Hold a lithium cell down in its cradle. The cell is a cylinder 18.6 mm across, lying level, and weighs 38 g.

All sizes are from the cell's axis. Two bosses stand beside the cell, 14.4 mm to either side, with their tops 5.8 mm below the axis; each takes a 2.6 mm screw from above. The cradle lets the cell shift sideways by 0.5 mm. A self-adhesive foam pad, 10 mm along the cell by 8 mm across and 3 mm thick, goes between your part and the top of the cell and should end up squeezed by about a third. A motor hangs 13.7 mm above the axis and must not be touched.

In an upside-down parcel drop the cell pushes up with about 19 N. The cell must never rattle or be dented. It has to come out with a screwdriver for replacement. One per lamp, 100,000 a year.

A strap over the cell with a foot on each boss is enough. I mould it in ABS, 12 mm wide and 1.5 mm thick, opening straight up and down.

The height is tight. The cell's top is 9.3 mm above the axis and the squeezed pad takes 2 mm, so the strap's underside is at 11.3 and its top at 12.8. That leaves 0.9 mm under the motor. The crown is flat inside where the pad sticks, and rounds into legs that stand 0.7 mm off the cell, more than its play in the cradle. Only foam touches the cell.

For the drop I treat the crown as a beam resting on its legs, 21 mm apart, with 19 N spread over the pad's 8 mm: 19/4 × (21 − 4) = 81 N mm. On a section about 11.3 × 1.5 mm that is 19 MPa, about half of what ABS stands.

The feet have 2.9 mm holes, so two screws free the cell.

CAD program (CadQuery, mm):

```python
"""Cell clamp. A strap over the cell, whose axis is x."""

from math import radians, tan
import cadquery as cq

wall = 1.5
big_hole = 2.9
cell_d = 18.6
cell_z = 52.8
bay_play = 0.5
pad_size = (10, 8)
pad_gap = 2
clamp_w = 12
clamp_z = 47
clamp_reach = 14.4


def lean(height, angle):
    return height * tan(radians(angle))


def fin(length, width, tip, root, angle):
    """A drafted rib along z, length x width at its tip."""
    grow = 2 * lean(abs(root - tip), angle)
    return (
        cq.Workplane("XY")
        .workplane(offset=root)
        .rect(length + grow, width + grow)
        .workplane(offset=tip - root)
        .rect(length, width)
        .loft(ruled=True)
    )


def clamp_arch(grow):
    """The strap's arch, with a flat crown for the foam pad."""
    foot, top, half = clamp_z - cell_z, cell_d / 2 + pad_gap + grow, cell_d / 2 + bay_play + grow
    corner, spread = half - pad_size[1] / 2 - 0.2, half + lean(top - foot, 1)
    return (
        cq.Sketch()
        .polygon([(-spread, foot), (spread, foot), (half, top), (-half, top), (-spread, foot)])
        .vertices(">Y")
        .fillet(corner)
    )


foot = clamp_z - cell_z
clamp = (
    cq.Workplane("XY")
    .workplane(offset=foot)
    .rect(clamp_w, 2 * clamp_reach + 7)
    .extrude(wall)
    .edges("|Z")
    .fillet(3)
    .faces(">Z")
    .workplane()
    .pushPoints([(0, clamp_reach), (0, -clamp_reach)])
    .hole(big_hole)
)
clamp = clamp.union(cq.Workplane("YZ").placeSketch(clamp_arch(wall)).extrude(clamp_w / 2, both=True))
clamp = clamp.cut(cq.Workplane("YZ").placeSketch(clamp_arch(0)).extrude(clamp_w, both=True))
clamp = clamp.intersect(fin(clamp_w - 0.7, 60, foot + 20, foot, 1))

result = clamp
```
